- Housing that swings ±120° in a robot's forearm fork and holds the motor for the tool flange.
- Datum: wrist centre; x forward to the tool, y along the swing axis, z up.
- Fork: cheeks 55 mm apart, floor 71 mm behind the datum.
- Drive side: gear output face at y = 21, Ø30, four M3 on Ø22 and a 3 mm dowel. The gear's fixed nose is Ø43 and begins at y = 23.
- Other side: a steel support ring seats at y = −25, pilot Ø37.8, four M3 on Ø22. Motor leads and plugs come through its Ø16 hole.
- Front: motor carrier with a Ø44 spigot at x = 38 that runs back to x = 25, screw heads behind it to x = 22.5, four M3 at y ±14, z ±29.
- Motor: 25 mm square, back to x = −45, sockets on top at x = −19 and −32.5. Fitters must reach its plugs.
- One M4 earth screw.
- Zero mark: the cheek on the drive side has a 2 mm slot at x = 0, open toward the housing, with its floor at z = 36. At the swing's zero a 2 mm blade must drop into it and into a slot in the housing.
- Peak swing torque 19 N m. 300 a year.

This is a closed box with seats on three sides and a cavity wider than its openings. A sand casting in A356 with a core gives that shape, and 300 a year does not pay for a die.

The body is 52 mm wide, 1.5 mm clear of each cheek. Its rear corners stay within 64 mm of the swing axis, so it passes the fork's floor by 7 mm. The long edges are bevelled.

The gear's output screws have their heads inside the box. A cross-shaped opening in the opposite wall lets the screws and a screwdriver through to their seats. Its four arms are 7 mm wide, and the support ring covers them afterwards. Its middle clears the ring's Ø16 hole, so the plugs pass. Four plain Ø7 holes round a Ø16 one would run 0.5 mm into it and leave sharp cusps beside the motor's leads. Here the corners between the arms are rounded to 2 mm, and the rims on both faces of the wall are bevelled by 0.5 mm. The inner edge of the ring's own hole lies bare across the arms, so the ring's designer is asked to round it to 0.5 mm.

The top has an opening about 20 mm wide over the motor's sockets, with four M3 threads round it for a lid. A cast shelf just under it carries the earth screw, where a driver reaches it from above. Side walls are 6 mm. Machining thins them to 4 mm beside the carrier's spigot, and on the drive side to 0.5 mm at mid-height, where the end of the spigot's bore meets the edge of the gear's recess. The load passes above and below this neck: even without the middle 20 mm of both walls, 19 N m bends the rest at about 3 MPa, which A356 bears easily. A pore in the neck would open the box to the outside, so look at it after machining and seal any that shows.

The model, in FreeCAD:

```python
"""Wrist body. J5 is the swing axis, J6 the tool flange's; the J6 adapter is the motor carrier, the hollow ring the support ring."""

import math
import FreeCAD as App
import Part
from FreeCAD import Vector

X, Y, Z = Vector(1, 0, 0), Vector(0, 1, 0), Vector(0, 0, 1)
DRAFT = 1.2
STOCK = 2
PRINT = 22  # how far a core stands out of its casting
LEAD_IN = 0.5
PITCH = {2.5: 0.45, 3: 0.5, 4: 0.7, 5: 0.8, 6: 1, 8: 1.25, 10: 1}  # M10 is fine-pitched
TAP_DRILL = {2.5: 2.05, 3: 2.5, 4: 3.3, 5: 4.2, 6: 5, 8: 6.8, 10: 9}
CLEARANCE = {2.5: 2.9, 3: 3.4, 4: 4.5, 5: 5.5, 6: 6.6, 8: 9}
COUNTERBORE = {3: 6.2, 4: 7.6, 5: 9.2, 8: 14}
DRILL_POINT = 140
EARTH_THREAD = 4
MARK = 2  # width of the zero mark: at the swing's zero a blade of this thickness drops into the marks of the housing and the fork
WRIST_HALF, WRIST_FLAT, WRIST_TOP, WRIST_BOTTOM, WRIST_FRONT = 26, 15, 41, -41, 38
WRIST_BACK = [(-49, WRIST_TOP), (-61, 15), (-61, -14), (-42, WRIST_BOTTOM)]
WRIST_WALL, WRIST_BEVEL = 5, 13
LID_SCREW_X = (-42, 26)
LID_SCREW_Y = 10
J5_FACE_Y = 21
J5_BOSS_Y = 13.5
J5_OUTPUT_D = 30
J5_BODY_D = 43
J5_OUTPUT_PCD = 22
RING_BEARING = ("6807", 35, 47, 7)
RING_HOLE = 16
RING_SEAT_Y = -25
ACCESS_D = 7
WRIST_STUD, WRIST_SHELF, WRIST_MARK_Z = (11, 0, 28), (5, 20), 36  # the earth stud stands under the lid, on a shelf (x, z) over the J6 motor
J6_MOTOR_X = 25
J6_BOSS_D = 44
J6_SCREWS = (14, 29)


def outline(plane, corners):
    """A wire on the plane through corners (u, v) or (u, v, radius)."""
    points = [plane(c[0], c[1]) for c in corners]
    turns = []
    for k, (corner, here) in enumerate(zip(corners, points)):
        radius = corner[2] if len(corner) > 2 else 0
        if not radius:
            turns.append((here,))
            continue
        back = (points[k - 1] - here).normalize()
        on = (points[(k + 1) % len(points)] - here).normalize()
        half = back.getAngle(on) / 2
        reach, crown = radius / math.tan(half), radius / math.sin(half) - radius
        turns.append((here + back * reach, here + (back + on).normalize() * crown, here + on * reach))
    edges = []
    for turn, following in zip(turns, turns[1:] + turns[:1]):
        if len(turn) == 3:
            edges.append(Part.Arc(*turn).toShape())
        if (following[0] - turn[-1]).Length > 1e-5:
            edges.append(Part.LineSegment(turn[-1], following[0]).toShape())
    return Part.Wire(edges)


def oblong(u0, u1, v0, v1):
    return [(u0, v0), (u1, v0), (u1, v1), (u0, v1)]


def both_sides(corners):
    """Corners on the +u side, and their mirror images."""
    return [*corners, *((-c[0], *c[1:]) for c in reversed(corners) if c[0])]


def inset(corners, by):
    """The same corners, moved inward."""
    points = [Vector(c[0], c[1], 0) for c in corners]
    way = math.copysign(1, sum(a.cross(b).z for a, b in zip(points, points[1:] + points[:1])))
    moved = []
    for k, (corner, here) in enumerate(zip(corners, points)):
        a = Z.cross((here - points[k - 1]).normalize()) * way
        b = Z.cross((points[(k + 1) % len(points)] - here).normalize()) * way
        spot = here + (a + b) * (by / (1 + a.dot(b)))
        moved.append((spot.x, spot.y, max(corner[2] - by, 2) if len(corner) > 2 and corner[2] else 0))
    return moved


def at_x(x):
    """u is y, v is z."""
    return lambda u, v: Vector(x, u, v)


def at_y(y):
    """u is x, v is z."""
    return lambda u, v: Vector(u, y, v)


def at_z(z):
    return lambda u, v: Vector(u, v, z)


def prism(plane, corners, way):
    return Part.Face(outline(plane, corners)).extrude(way)


def drafted(corners, half):
    """A prism that reaches half to each side of y = 0, and tapers both ways."""
    slim = inset(corners, half * math.tan(math.radians(DRAFT)))
    return Part.makeLoft([outline(at_y(-half), slim), outline(at_y(0), corners), outline(at_y(half), slim)], True, True)


def turn(profile, point, out):
    """Revolves corners (radius, along) about the axis, with the seam off the parting planes."""
    solid = Part.Face(outline(at_y(0), profile)).revolve(Vector(0, 0, 0), Z, 360)
    solid.Placement = App.Placement(point, App.Rotation(Z, out) * App.Rotation(Z, 37))
    return solid


def circle(y, pcd, count, phase=0.0):
    """Points on a bolt circle about the J5 axis. Angles count from +z."""
    angles = [math.radians(phase + 360 * k / count) for k in range(count)]
    return [Vector(math.sin(a) * pcd / 2, y, math.cos(a) * pcd / 2) for a in angles]


def holes(points, out, d, depth, drill_d, drill_depth, head_d=0, head_h=0, lead_in=0, pointed=True):
    """Equal holes. Each point is a mouth, or the face that a screw's head bears on; out points away from the metal."""
    r, core = d / 2, drill_d / 2
    if head_d:  # counterbore above the point
        mouth = [(0, head_h), (head_d / 2, head_h), (head_d / 2, 0), (r, 0)]
    elif lead_in:
        mouth = [(0, 0), (r + lead_in, 0), (r, -lead_in)]
    else:
        mouth = [(0, 0), (r, 0)]
    step = [(core, -depth), (core, -drill_depth)] if core < r else []
    tip = core / math.tan(math.radians(DRILL_POINT / 2)) if pointed else 0
    profile = [*mouth, (r, -depth), *step, (0, -drill_depth - tip)]
    return [turn(profile, p, out) for p in points]


def tapped(points, out, size, depth, spot=(0, 0)):
    return holes(points, out, size, depth, TAP_DRILL[size], depth + 3 * PITCH[size], *spot)


def through(points, out, size, depth, sunk):
    d = CLEARANCE[size]
    return holes(points, out, d, depth + 1, d, depth + 1, COUNTERBORE[size], sunk)


def bored(point, out, d, depth, lead_in=LEAD_IN):
    return holes([Vector(*point)], out, d, depth, d, depth, lead_in=lead_in, pointed=False)


def dowelled(points, out, d, depth):
    return holes(points, out, d, depth, d - 0.2, depth + 1, lead_in=0.3)


LID_SCREWS = [(x, y * LID_SCREW_Y) for x in LID_SCREW_X for y in (-1, 1)]
J6_ADAPTER_SCREWS = [(y * J6_SCREWS[0], z * J6_SCREWS[1]) for y in (-1, 1) for z in (-1, 1)]
J5_HEAD_Y = J5_BOSS_Y + 2.5
WRIST_HOLES = {
    "J5 reducer recess": bored((0, WRIST_HALF, 0), Y, J5_BODY_D + 2, WRIST_HALF - J5_FACE_Y - 1.5),
    "J5 output pilot": bored((0, J5_FACE_Y + 1.5, 0), Y, J5_OUTPUT_D, 1.5, lead_in=0.3),
    "J5 output dowel": dowelled(circle(J5_FACE_Y, J5_OUTPUT_PCD, 1, 45), Y, 3, 5),
    "Hollow ring pilot": bored((0, -WRIST_HALF, 0), -Y, RING_BEARING[1] + 3, WRIST_HALF + RING_SEAT_Y, lead_in=0.3),
    "J5 output screws": through(circle(J5_HEAD_Y, J5_OUTPUT_PCD, 4), -Y, 3, J5_FACE_Y - J5_HEAD_Y, 3.5),
    "Hollow ring screws": tapped(circle(RING_SEAT_Y, J5_OUTPUT_PCD, 4, 45), -Y, 3, 6.5),
    "Earth stud": tapped([Vector(*WRIST_STUD)], Z, EARTH_THREAD, 9.5, (13, 3)),
    "J6 adapter seat": bored((WRIST_FRONT, 0, 0), X, J6_BOSS_D, WRIST_FRONT - J6_MOTOR_X + 2.5),
    "J6 adapter screws": tapped([Vector(WRIST_FRONT, y, z) for y, z in J6_ADAPTER_SCREWS], X, 3, 6),
    "Lid screws": tapped([Vector(x, y, WRIST_TOP) for x, y in LID_SCREWS], Z, 3, 6),
}


def zero_mark():
    """A slot that runs out over the edge, from its round end into the air."""
    half, start = MARK / 2, WRIST_FLAT + 2
    plan = [(-half, start - half, half), (half, start - half, half), (half, start + 4), (-half, start + 4)]
    return prism(at_z(WRIST_MARK_Z), plan, Z * (WRIST_TOP - WRIST_MARK_Z))


def wrist_section(more=0):
    """Across the wrist: a box with bevelled edges. more lengthens the bevels, outward."""
    run = WRIST_HALF - WRIST_FLAT
    grown = more * WRIST_BEVEL / run
    return both_sides([
        (WRIST_FLAT - more, WRIST_BOTTOM - grown),
        (WRIST_HALF + more, WRIST_BOTTOM + WRIST_BEVEL + grown),
        (WRIST_HALF + more, WRIST_TOP - WRIST_BEVEL - grown),
        (WRIST_FLAT - more, WRIST_TOP + grown),
    ])


def wrist_body():
    front, top = WRIST_FRONT + STOCK + 0.5, WRIST_TOP + STOCK + 0.5
    side = [(front, WRIST_BOTTOM), (front, top), (WRIST_BACK[0][0] + 1, top), *((x, z, 10) for x, z in WRIST_BACK[1:])]
    return drafted(side, WRIST_HALF + STOCK).common(prism(at_x(-70), wrist_section(3), X * 120))


def wrist_core():
    front, top = J6_MOTOR_X - 1, WRIST_TOP - 9
    side = inset([
        (front + WRIST_WALL, WRIST_BOTTOM, 9),
        (front + WRIST_WALL, top + WRIST_WALL, 9),
        (WRIST_BACK[0][0] - 2, top + WRIST_WALL, 9),
        *((x, z, 10) for x, z in WRIST_BACK[1:]),
    ], WRIST_WALL)
    core = prism(at_y(-WRIST_HALF), side, Y * (2 * WRIST_HALF))
    section = [(y, z, 3) for y, z, _ in inset(wrist_section(), WRIST_WALL + 1)]
    core = core.common(prism(at_x(-70), section, X * 120))

    boss = [(0, J5_BOSS_Y), (19, J5_BOSS_Y, 3), (J5_BODY_D / 2 + 6, WRIST_HALF - 5), (0, WRIST_HALF - 5)]
    core = core.cut(turn(boss, Vector(0, 0, 0), Y))

    r = J6_BOSS_D / 2 - STOCK
    motor = turn([(0, front - 4), (r, front - 4), (r, WRIST_FRONT + PRINT), (0, WRIST_FRONT + PRINT + 4)], Vector(0, 0, 0), X)
    opening = drafted(oblong(LID_SCREW_X[0] + 5, LID_SCREW_X[1] - 7, top - 4, WRIST_TOP + PRINT), WRIST_FLAT - 5)
    core = core.fuse(motor).fuse(opening).removeSplitter()

    shelf = WRIST_STUD[2] + 1.5
    ledge = [
        (WRIST_SHELF[0], WRIST_SHELF[1] + 0.5, 3),
        (front + 1, WRIST_SHELF[1] + 0.5),
        (front + 1, top + 1),
        (LID_SCREW_X[1] - 7, top + 1),
        (LID_SCREW_X[1] - 8, shelf),
        (WRIST_SHELF[0], shelf, 2),
    ]
    return core.cut(prism(at_y(-WRIST_HALF), ledge, Y * (2 * WRIST_HALF))).removeSplitter()


def lead_opening():
    """The way for the leads and plugs of J6, with an arm to each output screw for the screwdriver. Both rims are bevelled."""
    half, end = ACCESS_D / 2, (J5_OUTPUT_PCD + ACCESS_D) / 2
    root = RING_HOLE / 2 * math.sqrt(2) - half  # the flats between the arms touch the circle of the ring's hole
    corners = both_sides([
        (half, -end, half), (half, -root, 2), (root, -half, 2), (end, -half, half),
        (end, half, half), (root, half, 2), (half, root, 2), (half, end, half),
    ])
    outer, inner = RING_SEAT_Y, WRIST_WALL + 1 - WRIST_HALF
    rows = [(outer - 1, LEAD_IN + 1), (outer + LEAD_IN, 0), (inner - LEAD_IN, 0), (inner + 1, LEAD_IN + 1)]
    return Part.makeLoft([outline(at_y(y), inset(corners, -more)) for y, more in rows], True, True)


part = wrist_body().cut(wrist_core())
part = part.common(Part.makeBox(WRIST_FRONT + 70, 2 * WRIST_HALF, 50 + WRIST_TOP, Vector(-70, -WRIST_HALF, -50)))
part = part.removeSplitter()
for tools in WRIST_HOLES.values():
    part = part.cut(tools)
part = part.cut(lead_opening())
part = part.cut(zero_mark())

result = part.removeSplitter()
Part.show(result)
```
